Under a drone's deck, a floating battery plug needs a housing that takes the 10 N of plugging and unplugging and also stops the pack when it is pushed home. The datum is the floor under the plug's middle, with y 0 at the latched pack's face and positive toward the pack, which may move to y −0.3 and no further: the plug is 7.4 mm wide from y −12.7 to −1.5 and z 12.1 to 18.7, with side ribs out to x ±4.9 from y −9 to −4, a front flange out to x ±4.2, pin seats that hang down to z 10.65 from y −6.3 to −1.5, and a nub 4 mm wide on its back, out to y −13.2 from z 12.5 to 14.6. The flat of the pack's face begins at x −4.1, runs on past the sleeve toward +x, and ends at z 14.2 on top. The plug must float 0.3 mm and go in with its leads on, which rise through the deck (underside at z 19) near y −11; 1.7 mm screws pass up through the deck at (9.2, −13) and (0, −19), and 300 sleeves a year work outdoors.

The plug's leads point upward, so the sleeve is open on top. The plug drops in, and the deck then closes the room. Powder-printed PA12 suits this small box with grooves on its inside.

The bore is 8 mm wide, which leaves 0.3 mm at each side of the plug. Grooves out to x ±5.2 take the ribs, with 0.3 mm of play along y. Their shoulders carry the plug's push and pull: 10 N on two faces of 0.9 × 6.6 mm is under 1 MPa. The sleeve is 12.4 mm wide, so 1 mm of wall remains outside the grooves.

The floor is cut away from y −7.5 to the mouth for the hanging pin seats. The mouth widens to 9.2 mm for the flange. The front face stands at y −0.3, where the pack's face meets it, so the pins never act as the stop. Of the two walls beside the mouth, the pack reaches only the one on the +x side, over 1.6 × 3.2 mm; a hard shove of 50 N puts about 10 MPa on it, which PA12 bears. A flange 1.6 mm thick spreads to both screws.

The model, in build123d:

```python
"""Socket sleeve. The battery plug floats in it, under the deck; the origin is on the floor under the middle of the plug, at the pack's face."""

from build123d import *

CUT = Mode.SUBTRACT
BELLY_Z = 19  # underside of the lower deck
SCREW_CLEAR = 2
FLANGE_T = 1.6
PACK_Y = 71
LATCH_PLAY = 0.3
PLUG_X = -18.7
PLUG_FLOAT = 0.3
PLUG_FACE = 1.5
PIN_GRIP = 4
PLUG_RIB = (4.9, -9, -4)
SLEEVE_W, SLEEVE_L, SLEEVE_Z, SLEEVE_BORE = 12.4, 15, 11, (8, 11.8, 16.9)
SLEEVE_SCREWS = [(-9.5, 58), (PLUG_X, 52)]


def block(x, y, z, mode=Mode.ADD):
    """A box between three pairs of coordinates."""
    with Locations(tuple(sum(v) / 2 for v in (x, y, z))):
        Box(*(abs(v[1] - v[0]) for v in (x, y, z)), mode=mode)


def posts(places, d, z0, z1, mode=Mode.ADD):
    """Upright cylinders."""
    with Locations(*[(x, y, (z0 + z1) / 2) for x, y in places]):
        Cylinder(d / 2, abs(z1 - z0), mode=mode)


def outline(corners):
    """A sketch from corners (u, v) or (u, v, radius)."""
    turn = sum(a[0] * b[1] - a[1] * b[0] for a, b in zip(corners, [*corners[1:], corners[0]]))
    with BuildSketch() as sketch:
        Polygon(*[c[:2] for c in (corners if turn > 0 else corners[::-1])], align=None)
        for u, v, *radius in corners:
            if radius:
                fillet(sketch.vertices().sort_by_distance((u, v, 0))[0], radius[0])
    return sketch.sketch


def pane(x, y, r):
    """A rectangle with round corners."""
    return outline([(x[0], y[0], r), (x[1], y[0], r), (x[1], y[1], r), (x[0], y[1], r)])


(wide, low, high), (rib, *rib_y) = SLEEVE_BORE, PLUG_RIB
(ax, ay), (_, by) = screws = [(x - PLUG_X, y - PACK_Y) for x, y in SLEEVE_SCREWS]
with BuildPart() as part:
    extrude(Plane.XZ.offset(LATCH_PLAY) * pane((-SLEEVE_W / 2, SLEEVE_W / 2), (SLEEVE_Z, BELLY_Z), 0.7), SLEEVE_L - LATCH_PLAY)
    extrude(Pos(0, 0, BELLY_Z - FLANGE_T) * outline([(-3, by - 2.3, 2), (3, by - 2.3, 2), (ax + 2.3, ay - 1.5, 2), (ax + 2.3, ay + 2.5, 2), (4, ay + 5), (-3, ay + 5)]), FLANGE_T)
    block((-wide / 2, wide / 2), (-SLEEVE_L, 0), (low, high), CUT)
    block((-wide / 2, wide / 2), (1.6 - SLEEVE_L, 0), (low, BELLY_Z), CUT)  # the plug drops in from above with its leads on
    block((-wide / 2 - 0.6, wide / 2 + 0.6), (-PLUG_FACE - 1 - PLUG_FLOAT, 0), (SLEEVE_Z, BELLY_Z), CUT)
    block((-wide / 2, wide / 2), (-PLUG_FACE - PIN_GRIP - 2, 0), (SLEEVE_Z, low), CUT)  # room for the pins' seats and leads
    block((-rib - PLUG_FLOAT, rib + PLUG_FLOAT), (rib_y[0], rib_y[1] + PLUG_FLOAT), (low, BELLY_Z), CUT)  # grooves that take its push and pull
    posts(screws, SCREW_CLEAR, high, BELLY_Z, CUT)

result = part.part
```
